An electrician plugs a breaker module onto its bus by pushing a frame 24.6 mm rearward, and this is the frame's left side plate. Positions are y/z in mm from the unit's front and underside, withdrawn: the grip bar joins at 41/135 and 55/135, the left link's 7.8 mm spigot at 121/159, the trigger's 5 mm pivot at 100/157, its spring's 3 mm peg at 51/186 and a 6 mm interlock pin at 74/103; a fixed 6 mm stud at 70/172 stops the travel both ways, and a fixed tongue, y 100 to 102, z 190.5 to 198, keeps the plate level. A lock tab, whose rear edge is at y 69, lies at z 194.3 to 196.8 with the switch OFF and must let the plate pass, but at ON, z 202.2 to 204.7, must bar withdrawal. The grip takes 200 N, fingers must not reach the cam round 40/102, and 3,000 are needed a year.

Nearly everything this plate does lies in one plane, so it is a flat profile, laser-cut from 2.5 mm S355 and zinc plated.

The stud's slot is 6.3 mm wide and just long enough for 24.6 mm of travel, so its ends are the stops. If the whole 200 N lands there, the bearing pressure is only 13 MPa (200 / (6 x 2.5)). A second slot, 28.6 mm long, slides on the fixed tongue with 0.4 mm of play in height.

At the top a finger lies over a notch from z 190 to 198. At OFF the lock tab is level with the notch, and the plate passes. At ON the tab stands in front of the finger, whose end is then at y 71.6, so the plate can come forward only some 2.6 mm.

Below the grip bar the plate widens into an apron that carries the interlock pin. The apron alone can't screen the cam, because it moves with the plate: plugged in, its front edge is at y 56.6, 16.6 mm behind the centre of a cam that is up to 39 mm in radius, so fingers could reach it. An apron long enough to cover the cam there would hit the face plate when withdrawn.

So a fixed guard of 1 mm steel sheet is asked of the designer of the frame that carries the handle. Until it is fitted fingers can reach the cam, so no unit may ship without it. The cam sweeps z 63 to 137, and a finger can curl round an edge close to it, so the guard covers y 0 to 70 from z 60 up to 165, and from y 30 back it runs down to z 40. In front of y 30 the door hook's pins stop it at z 60, but there the lever of the door's interlock, which stands outside, leaves a gap of only 11 mm. The guard must lie between cam and plate, because the grip bar sweeps the space outside: 1 mm sheet fits the 2 mm between the head of the cam's pin and those of the bar's rivets. It is bored for the handle's stud, whose clip backs it, notched for the door's interlock and the face plate's rib, and held by two blind rivets to the upper front flange of the handle's frame. Its rear edge stays 1 mm clear of the interlock pin, and plugged in the apron laps over that edge by 13.4 mm (70 - 56.6). But the apron ends near z 80 there, so from z 95 down, below the pin, the guard runs back to y 90, some 20 mm behind the cam's furthest reach.

The part in CadQuery (millimetres):

```python
"""Pull plate. The finger at its top passes over the lock slide's tab only at OFF. Its apron carries the interlock pin, and laps over the rear edge of the cam's fixed guard."""

from math import cos, dist, radians, sin, sqrt
import cadquery as cq


def turn(p, angle, about=(0, 0)):
    s, c, u, v = sin(radians(angle)), cos(radians(angle)), p[0] - about[0], p[1] - about[1]
    return (about[0] + u * c - v * s, about[1] + u * s + v * c, *p[2:])


def plus(p, q):
    return (p[0] + q[0], p[1] + q[1], *p[2:])


SHEET = 2
LINK = 2.5
TAIL = 5
STUD_HOLE = 8
RIVET_HOLE = 3.1
TILT_AT = (255, 28)
TILT = 9
LINK_REAR = (255, 183)
LINK_FRONT = (121, 159)
LINK_LENGTH = dist(LINK_FRONT, turn(LINK_REAR, TILT, TILT_AT))
PULL = LINK_REAR[0] - sqrt(LINK_LENGTH ** 2 - (LINK_REAR[1] - LINK_FRONT[1]) ** 2) - LINK_FRONT[0]
BAR_LOW = 127
BAR_RIVETS = [(41, 135), (55, 135)]
TIE_Y = (110, 134)
TIE_Z = 137.5
EAR_TOP = 167
LATCH_STUD = (70, 172)
GUIDE_D = 6
GUIDE_SLOT = 6.3
TONGUE_Y = 100
TONGUE_Z = (190.5, 198)
APRON = [(32, 86, 4), (50, 78, 20), (62.5, 81, 6)]      # of the pull plate
PULL_WINDOW = [(48, 145, 4), (66, 145, 4), (66, 137, 3), (84, 137, 4), (91, 146, 4), (91, 161, 4), (48, 161, 4)]
INTERLOCK_PIN = (74, 103)
TRIGGER_AT = (100, 157)
PULL_PEG = (51, 186)
PEG_D = 3


def plate(points):
    """A polygon in (y, z), LINK thick; a third number rounds that corner."""
    body = cq.Workplane("YZ").polyline([p[:2] for p in points]).close().extrude(LINK)
    for p in points:
        if len(p) > 2:
            corner = cq.selectors.NearestToPointSelector((LINK / 2, p[0], p[1]))
            body = body.edges("|X").edges(corner).fillet(p[2])
    return body


finger, top, rear, play = 47, 205, 109, (GUIDE_SLOT - GUIDE_D) / 2
lobe = [(APRON[-1][0], INTERLOCK_PIN[1] - 7, 3), *[plus(q, INTERLOCK_PIN) for q in ((7, -7, 6), (7, 6, 6), (-1, 11, 3), (-1, 17, 4))]]
shape = [*APRON, *lobe, (90, BAR_LOW), (104, TIE_Z + 3), (TIE_Y[1], TIE_Z + 3), (TIE_Y[1], EAR_TOP, 2), (rear, EAR_TOP, 2), (rear, top, 1), (finger, top, 1),
         (finger, 198), (70, 198), (70, 190), (finger, 190), (36, 180, 4), (36, 152), (32, 146)]

tongue_y = (TONGUE_Y - PULL - 1, TONGUE_Y + SHEET + 1)
tongue_z = (TONGUE_Z[0] - 0.3, TONGUE_Z[1] + 0.1)

result = (
    plate(shape)
    .cut(plate(PULL_WINDOW))
    .pushPoints([(sum(tongue_y) / 2, sum(tongue_z) / 2)])
    .rect(tongue_y[1] - tongue_y[0], tongue_z[1] - tongue_z[0])
    .cutBlind(LINK)
    .pushPoints([(LATCH_STUD[0] - PULL / 2, LATCH_STUD[1])])
    .slot2D(PULL - 2 * play + GUIDE_SLOT, GUIDE_SLOT)  # its ends stop the pull frame
    .cutBlind(LINK)
    .pushPoints([TRIGGER_AT]).circle(TAIL / 2).cutBlind(LINK)
    .pushPoints([LINK_FRONT]).circle(STUD_HOLE / 2).cutBlind(LINK)
    .pushPoints([PULL_PEG]).circle(PEG_D / 2).cutBlind(LINK)
    .pushPoints(BAR_RIVETS).circle(RIVET_HOLE / 2).cutBlind(LINK)
    .pushPoints([INTERLOCK_PIN]).circle(GUIDE_D / 2).cutBlind(LINK)
)
```
